A glass-fibre bandage holds the magnets on a servo motor's rotor, and at each end of the rotor its last turns must be kept from lifting or fraying at up to 6,000 rpm and about 125 °C. Measured inward from the end face of the rotor's rim, which is 82 mm outside and 75 mm inside, the bandage starts at 0.5 mm, is 82.8 mm across up to 5.5 mm, and then rises to 84.8 mm. The rotor slides endways into a stator bore of 86 mm and must keep 0.6 mm of air there, balancing putty has to go into the rim from its open end, and 10,000 pieces are wanted a year.

The only room is the step where the bandage dips to 82.8 mm. The ring fills it: bore 82.9 mm, which leaves a film of adhesive, and outside 84.8 mm, level with the bandage over the magnets. That makes a wall of 0.95 mm.

So close to the magnets, plain steel would draw their flux aside. I use stainless 304, turned from tube and tumbled.

A 1 mm lip rests on the rim's end face and sets the ring's place, so no gauge is needed while the adhesive cures. The lip's 78 mm bore leaves the rim open for putty.

The ring is 5.8 mm long and covers the bandage up to 4.8 mm from the rim's end, just before it starts to rise. A bevel on the outer edge leads the rotor into the stator, and a small one inside keeps the ring from scraping up the glass.

CAD program (build123d, mm):

```python
"""Securing ring. Bonded over the end of the bandage, and cured with it; z = 0 is its outer face, whose bevel leads the rotor into the bore."""

from build123d import *

CORE_D = 78
MAGNET_T = 3
BANDAGE_T = 0.4  # with the glue under the magnets; once cured it is skimmed between centres, to run 0.6 clear of the bore
RIM_D = 82
RIM_BORE = 75


def profile(*points):
    """A half section of (diameter, z) points, to revolve about z; a third number rounds that corner."""
    with BuildSketch(Plane.XZ) as half:
        with BuildLine():
            Polyline(*[(d / 2, z) for d, z, *_ in points], close=True)
        make_face()
        for d, z, radius in [p for p in points if len(p) == 3]:
            fillet(half.vertices().sort_by_distance((d / 2, z, 0))[0], radius)
    return half.sketch


MAGNET_D = CORE_D + 2 * MAGNET_T
SECURING_BORE, SECURING_D, SECURING_L, SECURING_LIP = RIM_D + 2 * BANDAGE_T + 0.1, MAGNET_D + 2 * BANDAGE_T, 5.8, 1

with BuildPart() as ring:
    revolve(profile((RIM_BORE + 3, 0), (SECURING_D - 1.2, 0), (SECURING_D, 1), (SECURING_D, SECURING_L), (SECURING_BORE + 0.6, SECURING_L), (SECURING_BORE, SECURING_L - 0.6),
                    (SECURING_BORE, SECURING_LIP), (RIM_BORE + 3, SECURING_LIP)), Axis.Z)

result = ring.part
```
